A robot's stand rests on a hollow square plinth, and this piece is one of its four side walls. The plinth measures 690 mm square outside. The wall fills the 129 mm of height between a floor plate, 860 mm square, and a top plate, 734 mm square, and it meets another wall at each corner. Corner posts stand against its inner face. When the robot presses, 15 kN pull upward 745 mm in front of the plinth's middle. Fitters handle the wall, and it stands on an oily shop floor. Four go into each robot, so 240 are needed a year.

Four equal plates can close the square if each starts at one outside corner and ends at the inner face of the next wall. With 12 mm plate that makes every wall 690 − 12 = 678 mm long, and one drawing serves all 240 with no left or right hand.

The load hardly matters: 15 kN × 745 mm is 11.2 kN m, and a 690 mm square of 12 mm walls has a section modulus of 7.2 million mm³, so the bending stress is about 1.5 MPa. Mild steel S235 is enough and welds readily to both plates. The blank is a plain rectangle, 678 × 129 mm, cut by laser. I break the edges of both faces by 0.5 mm, since hands meet them. After welding the wall is painted against the oil and damp.

The model, in FreeCAD:

```python
"""Plinth wall, drawn lying on its inner face: x = 0 at the plinth's middle, y up from the floor plate, z outward."""

import FreeCAD as App
import Part
from FreeCAD import Vector

EDGE_BREAK = 0.5                # on the cut edges that a hand meets
PLINTH_W = 690
PLINTH_T = 12
PLINTH_H = 129


def border(part):
    """The outer edges of a plate's top face and of its underside."""
    return [e for e in part.Edges if abs(e.CenterOfMass.z - PLINTH_T / 2) > PLINTH_T / 4]


plinth = Part.makeBox(PLINTH_W - PLINTH_T, PLINTH_H, PLINTH_T, Vector(-PLINTH_W / 2, 0, 0))
result = plinth.makeChamfer(EDGE_BREAK, border(plinth))

Part.show(result)
```
